- Two of these make the fork that holds the front idler wheel of a rubber track on a small mower.
- Datum: the idler's axis with a new track fitted.
- The axle is clamped between the two arms by an M12 bolt under 37 mm washers. It must slide 12 mm forward as the track wears, and 55 mm back to fit a track.
- The arm stands on the flat top of a steel track frame, 18 mm below the axis. That top begins 134 mm behind it and runs on for 556 mm.
- An 8 mm cross plate stands on the frame from 140 to 148 mm behind the axis and is 40 mm high. It has a slot for each arm, open at the top and ending 2 mm above the axis. Jack bolts in this plate take the track's rearward pull.
- The returning track passes 64 mm above the axis.
- Load per arm: 825 N up, when the idler strikes a step.
- 2,400 a year.

The jack bolts take the track's pull, so the arm mainly has to resist bending up and down. With the axle right forward, 825 N acts 146 mm ahead of the frame's edge and gives 120 N m. A 6 mm plate 40 mm high has a section modulus of 1,600 mm³ there, so it sees 75 MPa.

S235 plate is laser cut in one pass, slot included. The slot is 13.5 mm high for the M12 bolt and allows the full 67 mm of travel. The 40 mm height also backs almost the whole 37 mm washer.

A notch 8.3 mm wide and 20 mm deep in the lower edge drops over the cross plate, so the two are halved together and locate each other before welding. It leaves only 20 mm of arm above, so the welds to plate and frame must carry the load across the gap.

The arm runs on to 302 mm behind the axis, which gives 168 mm of foot on the frame, and tapers to 10 mm at its tail.

CAD program (build123d, mm):

```python
"""Idler arm. The origin is on the idler's axis; the slot lets the axle back to fit the track, and forward as it wears."""

from build123d import *

CLEAR = {3: 3.4, 5: 5.5, 6: 6.6, 8: 9, 10: 11, 12: 13.5}  # clearance holes, ISO 273
WHEEL_PITCH = 278
WHEEL_MID = 20
WHEEL_X = [WHEEL_MID + k * WHEEL_PITCH for k in (-1, 0, 1)]
IDLER_X = -392
IDLER_Z = 186
AXLE_BOLT = 12
FRAME_TOP = 168
ARM_T = 6
ARM_NOSE = 16
ARM_TAIL = -90
ARM_TOP = 208
TRACK_TAKE_UP, TRACK_SLACK = 12, 55  # the idler's travel forward and back
JACK_X = WHEEL_X[0] + 6
JACK_T = 8
SLOT_PLAY = 0.3


def rounded_polygon(corners):
    """A face through corners (x, y) or (x, y, radius)."""
    with BuildSketch() as sketch:
        with BuildLine():
            Polyline(*[c[:2] for c in corners], close=True)
        make_face()
        for x, y, radius in (c for c in corners if len(c) == 3):
            fillet(sketch.vertices().sort_by_distance((x, y))[0], radius)
    return sketch.sketch


foot, top, tail, nose = FRAME_TOP - IDLER_Z, ARM_TOP - IDLER_Z, ARM_TAIL - IDLER_X, -ARM_NOSE - TRACK_TAKE_UP
with BuildPart() as arm:
    with BuildSketch():
        add(rounded_polygon([(nose, foot, 18), (tail, foot), (tail, foot + 10, 4), (tail - 90, top, 20), (nose, top, 18)]))
        SlotCenterPoint(((TRACK_SLACK - TRACK_TAKE_UP) / 2, 0), (TRACK_SLACK, 0), CLEAR[AXLE_BOLT], mode=Mode.SUBTRACT)
        with Locations((JACK_X + JACK_T / 2 - IDLER_X, foot)):  # it is halved over the cross plate
            Rectangle(JACK_T + SLOT_PLAY, ARM_TOP - FRAME_TOP, mode=Mode.SUBTRACT)
    extrude(amount=ARM_T)

result = arm.part
```
